- Hinged frame behind a robot's touch-sensitive door skin. Angles from the door's middle, radii from the robot's axis, heights from the ground.
- Hinge: 5 mm pins at radius 247.4, +19.5°, standing 22 mm up from a plate at height 33 and 20 mm down from one at 231. A 1 mm washer lies on the lower plate.
- Skin: inner face at radius 260.5, moving 3 mm inward, parallel to the door's middle. It is guided by four 5 mm sleeves at ±10°, heights 52 and 212, with springs 9 mm long when fitted.
- Four snap-in switches for 6 mm holes, ±14°, same heights.
- Three sensors with 10 mm stems reach through at −15, 0 and 15°, height 98. So do two M3 studs with nuts at ±7.5°, which move with the skin too.
- A circuit board behind it: 4.2 mm standoffs at 0°, heights 134 and 206.
- Latch: steel striker with a 5 mm shank, −18.4°, height 132, held by a magnet behind it.
- Interlock: a reed switch, 6 mm wide and 19 mm high, glued on outside at −15.4°, height 140. It senses the latch's magnet, so the sheet mustn't be magnetic.
- A finger reaches in from below at −13.3°, up to height 41.
- 200 a year.

One sheet can be frame, hinge and spring seat together. I use 1.5 mm 5052-H32, which takes a tight curl: laser-cut with its openings, curled at two knuckles, then rolled to an outer radius of 251.5. That leaves the springs their 9 mm behind the skin.

The knuckles are 30 mm long, one at each end of the hinge edge, curled through 290° to a 5.2 mm bore, so the pins can't slip out sideways. The sheet runs from height 34, on the washer, to 229, which leaves 2 mm at the top.

The sleeves move parallel to the door's middle, but their holes point to the axis. Over 3 mm they drift by 3 × tan 10° = 0.5 mm, so these holes are short slots.

A slot 16 mm high lets the sensors' stems and the nuts between them move freely. Two windows, 38 mm wide, open the sheet beside the board. The lower edge has a 24 mm notch for the finger. The striker's hole is reamed last, after rolling, for a press fit.

The part in FreeCAD (millimetres):

```python
"""Base carrier."""

import math
import FreeCAD as App
import Part
from FreeCAD import Vector

UP = Vector(0, 0, 1)


def both(v, about=0):
    return about - v, about + v


def arc_angle(length, r):
    return math.degrees(length / r)


GROUND_GAP = 25
BOTTOM_T = 8
DECK_Z = 231
BOTTOM_TOP = GROUND_GAP + BOTTOM_T
BASE_R = 262.5
SKIN_T = 2
SENSOR_PITCH = 15
SONAR_D = 43
SONAR_T = 4.1
RETAINER_T = 1
CARRIER_DEPTH, CARRIER_T, KNUCKLE_FLAT, KNUCKLE_LONG, KNUCKLE_CURL = 11, 1.5, 2, 30, 290
KNUCKLE_BORE = 5.2
HINGE_WASHER_T = 1
HINGE_EDGE, LATCH_EDGE, POST_OFF_SEAM = 15, 9, 17  # along the rim from the seam
POST_W = 15
MAGNET_T = 5
MAGNET_SUNK = 3
STRIKER_D, STRIKER_T, STRIKER_SHANK = 11, 1.5, 5
SLEEVE_D = 5
SWITCH_HOLE = 6
STANDOFF_D = 4.2
DOOR_BOARD_HOLES = 72
FINGER_W, FINGER_OFF_SEAM, FINGER_REACH = 24, 42, 16  # a notch under each door's latch edge lets a finger up behind the skin

# A door is drawn about the robot's axis with its middle on +x, its hinge at the
# end toward +y. guide and switch are angles to each side of the middle.
count = 8
sonar_z = 98
guide, switch = 10, 14
corner_z = (52, 212)
board_z = 170

half = 180 / count
sensors = [SENSOR_PITCH * (k + 0.5) - half for k in range(round(2 * half / SENSOR_PITCH))]
sonar_r = math.sqrt((BASE_R - SKIN_T) ** 2 - (SONAR_D / 2) ** 2)
retainer_r = sonar_r - SONAR_T
carrier_r = BASE_R - CARRIER_DEPTH
inner_r = carrier_r - CARRIER_T
low, high = BOTTOM_TOP + HINGE_WASHER_T, DECK_Z - 2
latch = arc_angle(LATCH_EDGE, carrier_r) - half
hinge = half - arc_angle(HINGE_EDGE, carrier_r)
striker_r = math.sqrt(inner_r**2 - (STRIKER_D / 2) ** 2)
post_r = striker_r - STRIKER_T - (MAGNET_T - MAGNET_SUNK) - POST_W / 2
latch_z = (BOTTOM_TOP + DECK_Z) / 2
post_angle = arc_angle(POST_OFF_SEAM, post_r) - half
finger_angle = arc_angle(FINGER_OFF_SEAM, BASE_R) - half
travel = retainer_r - RETAINER_T - carrier_r


def carrier_openings():
    """(a0, a1, z0, z1, d) of each opening."""
    drift = arc_angle(travel * math.tan(math.radians(guide)), carrier_r)  # of a sleeve, as the skin is pushed in
    notch = (*both(arc_angle(FINGER_W / 2 - 4, carrier_r), finger_angle), GROUND_GAP - 4, GROUND_GAP + FINGER_REACH - 4, 8)
    return ([(*sorted((s * guide, s * (guide + drift))), z, z, SLEEVE_D + 0.3) for s in (-1, 1) for z in corner_z]
            + [(a, a, z, z, SWITCH_HOLE) for a in both(switch) for z in corner_z]
            + [(0, 0, z, z, STANDOFF_D) for z in both(DOOR_BOARD_HOLES / 2, board_z)]
            + [(sensors[0], sensors[-1], sonar_z, sonar_z, 16)]
            + [(a, a, 152, 176, 38) for a in both(10.5)]
            + [notch])


def swung(shape, degrees):
    return shape.rotated(Vector(0, 0, 0), UP, degrees)


def roll(r, t, z0, z1, a0, a1):
    base = Vector(0, 0, z0)
    sector = Part.makeCylinder(r, z1 - z0, base, UP, a1 - a0)
    return swung(sector.cut(Part.makeCylinder(r - t, z1 - z0, base, UP)), a0)


def opening_end(z0, z1, d, angle, r, t):
    x, w = r - t, d / 2
    if z1 > z0:
        a, b = Vector(x, w, z1), Vector(x, -w, z1)
        c, e = Vector(x, -w, z0), Vector(x, w, z0)
        slot = Part.Wire([
            Part.Arc(a, Vector(x, 0, z1 + w), b).toShape(),
            Part.LineSegment(b, c).toShape(),
            Part.Arc(c, Vector(x, 0, z0 - w), e).toShape(),
            Part.LineSegment(e, a).toShape(),
        ])
        end = Part.Face(slot).extrude(Vector(t, 0, 0))
    else:
        end = Part.makeCylinder(w, t, Vector(x, 0, z0), Vector(1, 0, 0))
    return swung(end, angle)


def pierce(shape, r, t, openings):
    for a0, a1, z0, z1, d in openings:
        if a1 > a0:
            shape = shape.cut(roll(r + 1, t + 3, z0 - d / 2, z1 + d / 2, a0, a1))
        for angle in sorted({a0, a1}):
            shape = shape.cut(opening_end(z0, z1, d, angle, r + 1, t + 3))
    return shape


def knuckle(z):
    bore = KNUCKLE_BORE / 2
    centre = Vector(inner_r - bore, KNUCKLE_FLAT, z)

    def curl(r):
        angles = [math.radians(a) for a in (0, KNUCKLE_CURL / 2, KNUCKLE_CURL)]
        return [centre + Vector(r * math.cos(a), r * math.sin(a), 0) for a in angles]

    inner, outer = curl(bore), curl(bore + CARRIER_T)
    foot_in, foot_out = Vector(inner_r, 0, z), Vector(carrier_r, 0, z)
    profile = Part.Wire([
        Part.Arc(*inner).toShape(),
        Part.LineSegment(inner[2], outer[2]).toShape(),
        Part.Arc(outer[2], outer[1], outer[0]).toShape(),
        Part.LineSegment(outer[0], foot_out).toShape(),
        Part.LineSegment(foot_out, foot_in).toShape(),
        Part.LineSegment(foot_in, inner[0]).toShape(),
    ])
    return swung(Part.Face(profile).extrude(UP * KNUCKLE_LONG), hinge)


carrier = roll(carrier_r, CARRIER_T, low, high, latch, hinge)
carrier = pierce(carrier, carrier_r, CARRIER_T, carrier_openings())

striker_hole = Part.makeCylinder(STRIKER_SHANK / 2, CARRIER_T + 1.5, Vector(inner_r - 0.5, 0, latch_z), Vector(1, 0, 0))
carrier = carrier.cut(swung(striker_hole, post_angle))

carrier = carrier.multiFuse([knuckle(z) for z in (low, high - KNUCKLE_LONG)])

result = carrier.removeSplitter()
Part.show(result)
```
